Design the end shield that carries a servo motor's rear bearing and its encoder board. z runs rearwards from the housing's rear face, y up; sizes in mm.
- Housing: bore 74.9, M4 threads at (36, 20.5) and every 90°, 2 mm dowel at (−15, −37). This joint must be watertight.
- Bearing 35 x 11, z −12.5 to −1.5: 237 N radial, 222 N rearwards. A plate ahead of it has M3 threads on a 41 circle at 30°, 150° and 270°.
- Encoder board: 52 across, 1.2 thick, front face at z 8.5, M2.5 holes on a 45 circle at 90°, 210° and 330°. A 26 mm disc turns ahead of it.
- Cover: seats at z 3, bore 65.4 x 2.5 deep, M3 screws passing at (20.5, 36) and every 90°. Its seal reaches y 44 between x −28 and −11. The M4 screw at (−20.5, 36) stands inside that seal, with a 4.1 x 7 x 1 bonded seal under its head.
- Keep 4 mm clear round the axes of the four mounting bolts, at (±31.8, ±31.8), for a driver.
- 60,000 a year.

One part has to centre the bearing, the cover and the board, so I die-cast it in A380 and turn those faces on both sides.

The bearing pushes rearwards, so its seat ends in a solid shoulder 2.5 mm thick. The seat is 10.8 mm deep for an 11 mm ring. The ring stands 0.2 mm proud, and the front plate clamps it before touching the hub.

A 74.86 mm spigot enters the housing. Its groove has a 72.6 mm floor, which squeezes a 1.5 mm O-ring to 1.15 mm. The O-ring doesn't guard the M4 hole that opens inside the cover's seal; the bonded seal under that screw's head does. Behind, a 65.3 mm pilot centres the cover.

Three cast pillars carry the board at z 8.5, and their turned lips leave it 0.1 mm all round. The flange rises to y 45 on one side to back the cover's seal, and is cut away below that for the driver.

The part in CadQuery (millimetres):

```python
"""Rear shield.

z = 0 is the housing's rear face. REAR_BEARING_AT, HUB_AT and ENC_BOARD_AT count from the motor's flange face, HOUSING_L ahead of it.
"""

import math
import cadquery as cq

FRAME = 80
HALF = FRAME / 2
KEY_ROOM = 4  # round a mounting bolt's axis, for a 1/4 inch bit
HOUSING_L = 87
LOBE = 24.2  # half the width of a flat side at the rear
BARREL_R = 39.1  # the round between two flat sides, at the rear
EDGE_R = 0.8
STOCK = 0.5  # left on cast faces that are machined
DRAFT = 1.5
CORE_DRAFT = 3
SCREW_OUT, SCREW_SIDE = 36, 20.5
SHIELD_SCREWS = [(SCREW_OUT, SCREW_SIDE), (-SCREW_SIDE, SCREW_OUT), (-SCREW_OUT, -SCREW_SIDE), (SCREW_SIDE, -SCREW_OUT)]
COVER_SCREWS = [(y, x) for x, y in SHIELD_SCREWS]
DOWEL_AT = (-15, -37)  # it clocks both shield and cover
DOWEL_D = 2
REAR_BEARING = (15, 35, 11, 21.4)  # 6202
REAR_BEARING_AT = 74.5
SEAT_PLAY = 0.01  # H7 bearing seats
STATOR_D = 75
STATOR_SEAT = STATOR_D - 0.1  # shrink fit, of which 0.04 is left at 105 C
HUB_AT = 88
SHIELD_T = 3
SHIELD_SPIGOT = (67, STATOR_SEAT - 0.04, 4.5)  # bore, outside, length
O_GROOVE = (72.6, 2)  # floor, width
SHIELD_HUB_R = 20.3
NIP = 0.2  # the outer ring stands this proud of the hub, so that the retainer clamps one that is 0.12 narrow too
SHIELD_HUB_END = REAR_BEARING_AT + NIP - HOUSING_L
SHIELD_WEB = (29.5, -3.5)  # radius, front face
SHIELD_BORE = 30
RECESS_D, RECESS_FLOOR = 53, 1
PILOT_D, PILOT_H = 65.3, 2
RETAINER_CIRCLE, RETAINER_ANGLES = 41, (30, 150, 270)
RETAINER_BOSS_R = 3.4
SPOT_D, SPOT_DEEP = 6.35, 0.5  # under the heads of the retainer's screws
SHELF, SHELF_TOP, SHELF_BLEND = (-34, -9.2), 45.5, 1.5  # left and right; above the axis; where it meets the flat side
SHELF_UNDER = [(SHELF[0], 39), (-27.7, 34.2)]  # it stays KEY_ROOM from the mounting bolt below it
SHELF_DROP = 0.5  # the shield's shelf lies this much below the cover's top, so that a cable cap up there seals on the cover alone
ENC_HUB = (14, 24, 2.9, 4.4)  # body, flange, flange from, flange to
DISC = (11.6, 26, 0.7)
ENC_HUB_L = ENC_HUB[3] + DISC[2]
ENC_BOARD = (8, 52, 1.2)
SENSOR = (5, 5, 0.9)
SENSOR_GAP = 1.5
ENC_BOARD_AT = HUB_AT + ENC_HUB_L + SENSOR_GAP + SENSOR[2]
PILLAR_CIRCLE, PILLAR_ANGLES = 45, (90, 210, 330)  # the board stands on three pillars of the shield, whose lips centre it
PILLAR_W, PILLAR_L, PILLAR_THREAD = 6.8, 2.8, 7.3
CAP_DRAFT = 2


def tan(degrees):
    return math.tan(math.radians(degrees))


def polar(radius, degrees):
    return radius * math.cos(math.radians(degrees)), radius * math.sin(math.radians(degrees))


def round_corners(wire, radius, corners):
    """The flat wire with a radius at each of these corners."""
    vertices = wire.Vertices()
    return wire.fillet2D(radius, [min(vertices, key=lambda v: (v.Center() - cq.Vector(*c)).Length) for c in corners])


def revolved(points, radius=0, rounded=()):
    """A section of (r, z) points revolved about z; the corners at the places in rounded get a radius."""
    corners = [(r, 0, z) for r, z in points]
    section = cq.Wire.makePolygon([cq.Vector(*c) for c in corners], close=True)
    if rounded:
        section = round_corners(section, radius, [corners[k] for k in rounded])
    return cq.Workplane("XZ", obj=section).toPending().revolve(360, (0, 0, 0), (0, 1, 0))


def drill_hole(d, depth, core, drilled):
    """A hole that goes down from z = 0: d across to depth, then the drill's core size to drilled, and its point."""
    return revolved([(0, 0), (d / 2, 0), (d / 2, -depth), (core / 2, -depth), (core / 2, -drilled), (0, -drilled - core / 2 / tan(70))])


def rear_outline(top):
    """The housing's section at its rear, with the shelf that backs the cover's seal up to that height."""
    step = math.sqrt(BARREL_R**2 - LOBE**2)  # where the round meets the sides of the corner reliefs
    foot = (SHELF_UNDER[1][0], math.sqrt(BARREL_R**2 - SHELF_UNDER[1][0] ** 2))  # where the shelf meets the round
    outline = (
        cq.Workplane("XY")
        .moveTo(HALF, -LOBE)
        .lineTo(HALF, LOBE)
        .lineTo(step, LOBE)
        .threePointArc(polar(BARREL_R, 45), (LOBE, step))
        .lineTo(LOBE, HALF)
        .lineTo(SHELF[1], HALF)
        .lineTo(SHELF[1], top)
        .lineTo(SHELF[0], top)
        .lineTo(*SHELF_UNDER[0])
        .lineTo(*SHELF_UNDER[1])
        .lineTo(*foot)
        .threePointArc(polar(BARREL_R, 138), (-step, LOBE))
        .lineTo(-HALF, LOBE)
        .lineTo(-HALF, -LOBE)
        .lineTo(-step, -LOBE)
        .threePointArc(polar(BARREL_R, 225), (-LOBE, -step))
        .lineTo(-LOBE, -HALF)
        .lineTo(LOBE, -HALF)
        .lineTo(LOBE, -step)
        .threePointArc(polar(BARREL_R, 315), (step, -LOBE))
        .close()
        .val()
    )

    def corners(out):
        """Both ends of each relief's side at that distance; the shelf covers one of them."""
        places = [(x * a, y * b) for a, b in ((out, LOBE), (LOBE, out)) for x in (-1, 1) for y in (-1, 1)]
        return [p for p in places if p != (-LOBE, out)]

    outline = round_corners(outline, 2 * EDGE_R, corners(step))
    outline = round_corners(outline, EDGE_R, [*corners(HALF), (SHELF[1], top), (SHELF[0], top), SHELF_UNDER[0], foot])
    outline = round_corners(outline, KEY_ROOM, [SHELF_UNDER[1]])
    return round_corners(outline, SHELF_BLEND, [(SHELF[1], HALF)])


REAR_SEAT_R = (REAR_BEARING[1] + SEAT_PLAY) / 2
REAR_SEAT_END = REAR_BEARING_AT + REAR_BEARING[2] - HOUSING_L
PILOT_END = SHIELD_T + PILOT_H
O_GROOVE_AT = -(SHIELD_SPIGOT[2] + O_GROOVE[1]) / 2 + 0.1
PILLAR_SEAT = ENC_BOARD_AT - HOUSING_L
PILLAR_END = PILLAR_SEAT + ENC_BOARD[2]
PILLAR_LIP_R = ENC_BOARD[1] / 2 + 0.1
PILLARS = [polar(PILLAR_CIRCLE / 2, a) for a in PILLAR_ANGLES]
RETAINER_SCREWS = [polar(RETAINER_CIRCLE / 2, a) for a in RETAINER_ANGLES]


def shield_casting():
    nose, lean = SHIELD_HUB_END - STOCK, tan(CORE_DRAFT)
    ring_end, web_r, web = -SHIELD_SPIGOT[2] - STOCK, *SHIELD_WEB
    plate = (
        cq.Workplane("XY", obj=rear_outline(SHELF_TOP - SHELF_DROP))
        .toPending()
        .extrude(SHIELD_T + 2 * STOCK, taper=DRAFT)
        .translate((0, 0, -STOCK))
    )
    body = revolved([
        (REAR_SEAT_R - 0.3, nose), (SHIELD_HUB_R, nose), (SHIELD_HUB_R + (web - nose) * lean, web), (web_r, web), (web_r + 0.3, -STOCK),
        (SHIELD_SPIGOT[0] / 2 - 0.4, -STOCK), (SHIELD_SPIGOT[0] / 2, ring_end), (SHIELD_SPIGOT[1] / 2 + 0.3, ring_end), (SHIELD_SPIGOT[1] / 2 + STOCK, 0),
        (PILOT_D / 2 + STOCK, SHIELD_T), (PILOT_D / 2 + 0.3, PILOT_END), (0, PILOT_END), (0, nose)], 1, (2, 4, 5))
    bosses = (  # bosses of the retainer's screws
        cq.Workplane("XY", origin=(0, 0, web + 1))
        .pushPoints(RETAINER_SCREWS)
        .circle(RETAINER_BOSS_R + (web + 1 - nose) * lean)
        .extrude(nose - web - 1, taper=CORE_DRAFT)
    )
    inside = revolved([
        (0, nose), (REAR_SEAT_R - 0.3, nose), (REAR_SEAT_R - 0.9, REAR_SEAT_END - STOCK), (SHIELD_BORE / 2 - 0.3, REAR_SEAT_END - STOCK),
        (SHIELD_BORE / 2 - 0.5, RECESS_FLOOR), (RECESS_D / 2, RECESS_FLOOR), (RECESS_D / 2 + 0.3, PILOT_END), (0, PILOT_END)], 0.8, (2, 5))
    pillars = (
        cq.Workplane("XY")
        .polarArray((PILLAR_CIRCLE + PILLAR_L) / 2, PILLAR_ANGLES[0], 360, len(PILLARS))
        .slot2D(PILLAR_L + PILLAR_W, PILLAR_W)
        .extrude(PILLAR_END + STOCK, taper=CAP_DRAFT)
    )
    return plate.union(body).union(bosses).cut(inside).union(pillars)


SHIELD_LIPS = [(PILLAR_LIP_R + 0.3, PILLAR_END), (PILLAR_LIP_R, PILLAR_END - 0.3), (PILLAR_LIP_R, PILLAR_SEAT), (SHIELD_BORE / 2, PILLAR_SEAT)]
SHIELD_REAR_OUT = [(PILOT_D / 2 - 0.4, PILOT_END), (PILOT_D / 2, PILOT_END - 0.4), (PILOT_D / 2, SHIELD_T)]
SHIELD_FRONT_IN = [(REAR_SEAT_R + 0.3, SHIELD_HUB_END), (REAR_SEAT_R, SHIELD_HUB_END + 0.5), (REAR_SEAT_R, REAR_SEAT_END), (SHIELD_BORE / 2, REAR_SEAT_END)]
SHIELD_FRONT_OUT = [(SHIELD_SPIGOT[1] / 2 - 0.4, -SHIELD_SPIGOT[2]), (SHIELD_SPIGOT[1] / 2, 0.4 - SHIELD_SPIGOT[2]), (SHIELD_SPIGOT[1] / 2, 0)]

turning = revolved([(0, PILLAR_END + 1), (FRAME, PILLAR_END + 1), (FRAME, SHIELD_T), *SHIELD_REAR_OUT[::-1], (SHIELD_REAR_OUT[0][0], PILLAR_END), *SHIELD_LIPS, *SHIELD_FRONT_IN[::-1],
                    (SHIELD_WEB[0], SHIELD_HUB_END), (SHIELD_WEB[0], -SHIELD_SPIGOT[2]), *SHIELD_FRONT_OUT, (FRAME, 0), (FRAME, -20), (0, -20)])
o_groove = (
    cq.Workplane("XZ")
    .moveTo(O_GROOVE[0] / 2, O_GROOVE_AT)
    .rect(2, O_GROOVE[1], centered=False)
    .revolve(360, (0, 0, 0), (0, 1, 0))
)
plate_holes = (
    cq.Workplane("XY")
    .pushPoints(SHIELD_SCREWS)
    .circle(4.5 / 2)
    .pushPoints(COVER_SCREWS)
    .circle(3.4 / 2)
    .pushPoints([DOWEL_AT])
    .circle(DOWEL_D / 2 + 0.05)
    .extrude(SHIELD_T)
)
shield = (
    shield_casting()
    .cut(turning)
    .cut(o_groove)
    .cut(plate_holes)
    .copyWorkplane(cq.Workplane("XY", origin=(0, 0, RECESS_FLOOR)))
    .pushPoints(RETAINER_SCREWS)
    .cboreHole(3.4, SPOT_D, SPOT_DEEP, RECESS_FLOOR - SHIELD_HUB_END)
)
pillar_hole = drill_hole(2.5, PILLAR_THREAD, 2.05, PILLAR_THREAD + 1)
for x, y in PILLARS:
    shield = shield.cut(pillar_hole.translate((x, y, PILLAR_SEAT)))

result = shield
```
